- Two of these, face to face on the ball plane and joined for good, keep the balls of a bearing evenly spaced.
- Balls: nine of 9.525 mm, centred on a 46 mm pitch circle in the ball plane. They must turn freely in grease.
- Inside it turns a ring of 40.5 mm diameter; outside it stands one of 52 mm bore. The cage should touch neither.
- A fixed seal begins 6.5 mm from the ball plane.
- It circles at 0.4 of shaft speed, about 1,200 r/min at most, and carries only the balls' small pushes.
- The balls are already in place when it is fitted, one half from each side.
- The maker's press cannot shrink a narrow ring to shape.
- 400,000 a year.

A thin wavy ribbon fits the narrow space between the rings, and at 400,000 a year it belongs in a press. I use 0.8 mm DC01 strip. A blanked ring is pressed into waves, and its rim is trimmed afterwards because the press cannot shrink it.

Each pocket is spherical with a 4.9 mm radius, 0.14 mm clear of the ball. The balls catch the cage after about 0.3 mm of sideways float. Its 41.4 mm bore and 51.2 mm outside leave 0.45 and 0.4 mm, so it touches neither ring. The pocket tops reach 5.7 mm and stay 0.8 mm short of the seal.

Between pockets lie nine flats, pierced 1.6 mm for 1.5 mm rivets. Along the ribbon each flat runs about 1.4 mm from the rivet's centre before the bend starts, just enough for a head of 1.3 mm radius.

The model, in FreeCAD:

```python
"""Cage half. A wavy ribbon: a spherical pocket over each ball, and a rivet flat between each two."""

import FreeCAD as App
import Part
from FreeCAD import Vector

BALLS, BALL_D, PITCH_D = 9, 9.525, 46
CAGE_ID, CAGE_OD, CAGE_T, CAGE_POCKET_R, CAGE_BEND = 41.4, 51.2, 0.8, 4.9, 1.2
RIVET_HOLE = 1.6
RIVETS = [
    App.Rotation(Vector(0, 0, 1), (i + 0.5) * 360 / BALLS).multVec(Vector(PITCH_D / 2, 0, 0))
    for i in range(BALLS)
]


def make_cage_form(skin):
    """The wave that one side of the ribbon follows: skin is 0 toward the balls, the strip's thickness outside."""
    form = Part.makeCylinder(PITCH_D / 2 + BALL_D, BALL_D, Vector(0, 0, -BALL_D))
    ball = Part.makeSphere(CAGE_POCKET_R + skin, Vector(PITCH_D / 2, 0, -skin))
    form = form.fuse([ball.rotated(Vector(0, 0, 0), Vector(0, 0, 1), i * 360 / BALLS) for i in range(BALLS)])
    rims = [e for e in form.Edges if abs(e.CenterOfMass.z) < 1e-4 and e.Length < PITCH_D]
    form = form.makeFillet(CAGE_BEND + CAGE_T - skin, rims)
    return form.translated(Vector(0, 0, skin))


cage = Part.makeCylinder(CAGE_OD / 2, BALL_D)
cage = cage.cut(
    [Part.makeCylinder(CAGE_ID / 2, BALL_D)]
    + [Part.makeCylinder(RIVET_HOLE / 2, BALL_D, p) for p in RIVETS]
)
cage = cage.common(make_cage_form(CAGE_T))
cage = cage.cut(make_cage_form(0))

result = cage.removeSplitter()
Part.show(result)
```
